This tank collects 170 L of dirty water on a floor-scrubbing robot while a turbine holds it at 17 kPa of vacuum. Datum: the rear axle line, the centreline and the bed. The bed is another tank's top with three cross ridges, 40 wide, 28 high and 580 mm long, 80, 260 and 440 mm ahead of the axle; a flat tray carries on in front, with two screw heads 3 mm high on it, 620 mm ahead and 150 mm each side, for a groove to clear. Room: 795 mm ahead to 90 mm behind, 380 mm each side, narrowing above 205 mm to 740 ahead and 340 each side at 320 mm. A lid with a foam gasket closes the top at 366 mm, between 232 and 719 mm ahead. Behind the left rear corner of the lower tank (from 34 mm ahead to a rack 60 mm behind, beyond 283 mm left) there is room below the bed. Suction, turbine and drain hoses are 38 mm; a level switch needs a 22 mm hole. 300 a year.

A closed, odd-shaped vessel at 300 a year suits rotational moulding in HDPE. The wall is 9 mm, and outer corners are rounded 45 mm.

The vacuum decides the inside. Over roughly 0.78 x 0.64 m of roof it presses with 8.5 kN, far too much for a flat sheet of HDPE. Two hollow pillars, 110 x 40 mm at their ends, join roof and floor before and behind the manhole, and so keep the gasket's seat flatter. Their hollows are 366 mm deep: with straight sides, the HDPE would shrink onto the mould's cores and not come off. So each hollow tapers by 1.5° a side from both ends, to about 100 x 30 mm at mid-height, and the baffle's groove has the same taper, from 50 mm wide at the roof to 46 mm at its bottom. Four grooves, 32 mm deep, stiffen the floor, and three of them drop over the ridges with 5 mm at each side, which locates the tank.

The manhole is 220 x 380 mm, for cleaning by hand. Inlet and outlet lie 140 mm left and right of the centreline; behind them a 70 mm deep groove runs back along the middle of the roof as a baffle. A sump hangs 39 mm below the bed in the free corner, with the drain in its floor. The switch hole is in the rear wall, 308 mm up. It acts at 169.7 L, 0.3 L short; the brim is at 190 L.

The model, in build123d:

```python
"""Waste tank.

x runs rearward from the rear axle, +y is the robot's right, and z is up from the ground: the bed is at z = 699.
"""

import math
from functools import cache
from build123d import *

SMALL_GROMMET = 22
TANK_HALF, TANK_JOINT_Z, TANK_TOP_Z = 375, 699, 1065
WASTE_X, WASTE_SHOULDER_Z, WASTE_TOP, WASTE_WALL, WASTE_R = (-788, 73), 905, (-708, 320), 9, 45  # 190 L, of which 169.7 to its switch
RIB, FLOOR_RIBS, TOP_RIBS = (50, 32, 14), ((-620, -440, -260, -80), 590), ((-620,), 510)  # width, depth, radius; x and length
PILLAR_X, PILLAR = (-530, -170), (110, 40, 20)  # two hollow pillars prop roof and floor apart at the manhole, against the turbine's 17 kPa: length and width at their ends, radius into the baffle
BAFFLE = (PILLAR_X[1] - 10, -5, 70)  # a deep rib in the roof between inlet and outlet, which starts inside the pillar's hollow: x from and to, depth
DRAFT = math.tan(math.radians(1.5))  # taper a side of the pillars' hollows and the baffle's groove, so that the tank comes off the mould's cores
MANHOLE = (-365, 220, 380, 60)
SUMP = (13, -330, 660, 76)
SUCTION_AT = (-200, 140)
WASTE_LEVEL = (-120, 1007)
LARGE_HOSE = (38, 46, 30)
UP = (0, 0, 1)
DOWN = (0, 0, -1)
AFT = (1, 0, 0)
RIGHT = (0, 1, 0)
SIDES = (-1, 1)
ON_BASE = (Align.CENTER, Align.CENTER, Align.MIN)


def at(x, y, z, way=UP, along=None):
    """A place whose z points along way."""
    way = Vector(way).normalized()
    along = Vector(along or (RIGHT if abs(way.X) > 0.8 else AFT))
    return Plane((x, y, z), along - way * along.dot(way), way).location


def rounded_path(points, radii, closed=False):
    """The lines and arcs of a polyline with rounded corners."""
    edges, ends = [], []
    for k, (p, r) in enumerate(zip(points, radii)):
        if not r:
            ends.append((p, p))
            continue
        a, b = (points[k - 1] - p).normalized(), (points[(k + 1) % len(points)] - p).normalized()
        half = math.acos(a.dot(b)) / 2
        ends.append((p + a * (r / math.tan(half)), p + b * (r / math.tan(half))))
        edges.append(Edge.make_three_point_arc(ends[-1][0], p + (a + b).normalized() * (r / math.sin(half) - r), ends[-1][1]))
    pairs = zip(ends, ends[1:] + ends[:1] * closed)
    return Wire(edges + [Edge.make_line(a[1], b[0]) for a, b in pairs if (a[1] - b[0]).length > 1e-6])


def outline(points, plane=Plane.XY):
    """A face from corners (x, y) or (x, y, radius), looking along the plane's normal."""
    face = Face(rounded_path([Vector(p[0], p[1]) for p in points], [p[2] if len(p) > 2 else 0 for p in points], True))
    return plane.location * (face if face.normal_at().Z > 0 else -face)


def oblong(x0, x1, y0, y1, r=0, plane=Plane.XY):
    return outline([(x0, y0, r), (x1, y0, r), (x1, y1, r), (x0, y1, r)], plane)


def stadium(length, width, place=Location()):
    return place * oblong(-length / 2, length / 2, -width / 2, width / 2, width / 2)


def disc(diameter, place=Location()):
    return place * Face(Wire.make_circle(diameter / 2))


def holes(places, diameter, depth, above=1):
    """Cuts holes in the part being built, down from each place or point."""
    with Locations(*[(p if isinstance(p, Location) else Pos(*p)) * Pos(0, 0, -depth) for p in places]):
        Cylinder(diameter / 2, depth + above, align=ON_BASE, mode=Mode.SUBTRACT)


def pocket(face, depth, floor_r):
    """A cutter that stands on a floor with rounded edges."""
    cutter = Solid.extrude(face, face.normal_at() * depth)
    return cutter.fillet(floor_r, cutter.faces().sort_by_distance(face.center())[0].edges())


def rims(form, z):
    """The edges where ribs or ridges meet a tank's face at height z."""
    face = form.faces().filter_by(Plane.XY).filter_by(lambda face: abs(face.center().Z - z) < 0.01).sort_by(SortBy.AREA)[-1]
    return [edge for wire in face.inner_wires() for edge in wire.edges()]


def rib(x, length, width, z, way, radius, along=RIGHT):
    """A bar across or along the machine, rounded where it ends at height z, that reaches that way."""
    return pocket(stadium(length, width, at(x, 0, z, way, along)), 80, radius)


def core(x, length, width, heights, along=RIGHT):
    """A bar through those heights that narrows by the mould's draft, the deeper it lies under the roof or over the floor."""
    less = [2 * DRAFT * min(z - TANK_JOINT_Z, TANK_TOP_Z - z) for z in heights]
    return Solid.make_loft([stadium(length - d, width - d, at(x, 0, z, UP, along)).outer_wire() for z, d in zip(heights, less)], True)


def waste_port(y, z):
    return at(WASTE_X[1], y, z, AFT)


SUCTION_PORTS = [at(SUCTION_AT[0], s * SUCTION_AT[1], TANK_TOP_Z) for s in SIDES]  # from the squeegee, to the turbine
DRAIN_PORT = at(*SUMP[:3], DOWN)
WASTE_HOLES = {LARGE_HOSE[0]: [*SUCTION_PORTS, DRAIN_PORT], SMALL_GROMMET: [waste_port(*WASTE_LEVEL)]}
WASTE_CORE = [(WASTE_X[0], TANK_HALF, TANK_JOINT_Z + WASTE_R), (WASTE_X[0], TANK_HALF, WASTE_SHOULDER_Z), (*WASTE_TOP, TANK_TOP_Z - WASTE_R)]  # front, half width, z


@cache
def waste_form(wall=0):
    (width, depth, radius), (front, rear, deep), floor, roof = RIB, BAFFLE, TANK_JOINT_Z + wall, TANK_TOP_Z - wall
    with BuildPart() as form:
        loft([oblong(x + WASTE_R, WASTE_X[1] - WASTE_R, WASTE_R - y, y - WASTE_R, 0, Plane.XY.offset(z)) for x, y, z in WASTE_CORE], ruled=True)
        offset(amount=WASTE_R - wall)
        add(pocket(disc(SUMP[3] - 2 * wall, Pos(*SUMP[:2], SUMP[2] + wall)), 100, 12 - wall))
        fillet(form.edges(Select.NEW), 6 + wall)
        for (places, length), z, way in ((FLOOR_RIBS, floor, DOWN), (TOP_RIBS, roof, UP)):
            add([rib(x, length + 2 * wall, width + 2 * wall, z - way[2] * depth, way, radius + wall) for x in places], mode=Mode.SUBTRACT)
        groove = core((front + rear) / 2, rear - front + 2 * wall, width + 2 * wall, (roof - deep, TANK_TOP_Z + 1), AFT)
        add(groove.fillet(radius + wall, groove.faces().sort_by(Axis.Z)[0].edges()), mode=Mode.SUBTRACT)
        add([core(x, PILLAR[0] + 2 * wall, PILLAR[1] + 2 * wall, (TANK_JOINT_Z - 1, (TANK_JOINT_Z + TANK_TOP_Z) / 2, TANK_TOP_Z + 1)) for x in PILLAR_X], mode=Mode.SUBTRACT)
        fillet(form.edges(Select.NEW).filter_by_position(Axis.Z, roof - deep - 1, roof - 1), PILLAR[2] - wall)
        for z in (floor, roof):
            fillet(rims(form, z), radius - wall)
    return form.part


def manhole(grow=0, z=TANK_TOP_Z):
    x, length, width, r = MANHOLE
    return oblong(x - length / 2 - grow, x + length / 2 + grow, -width / 2 - grow, width / 2 + grow, r + grow, Plane.XY.offset(z))


@cache
def make_waste_tank():
    with BuildPart() as tank:
        add(waste_form())
        add(waste_form(WASTE_WALL), mode=Mode.SUBTRACT)
        extrude(manhole(), -WASTE_WALL - 1, mode=Mode.SUBTRACT)
        for diameter, places in WASTE_HOLES.items():
            holes(places, diameter, WASTE_WALL + 1)
    return tank.part


result = make_waste_tank()
```
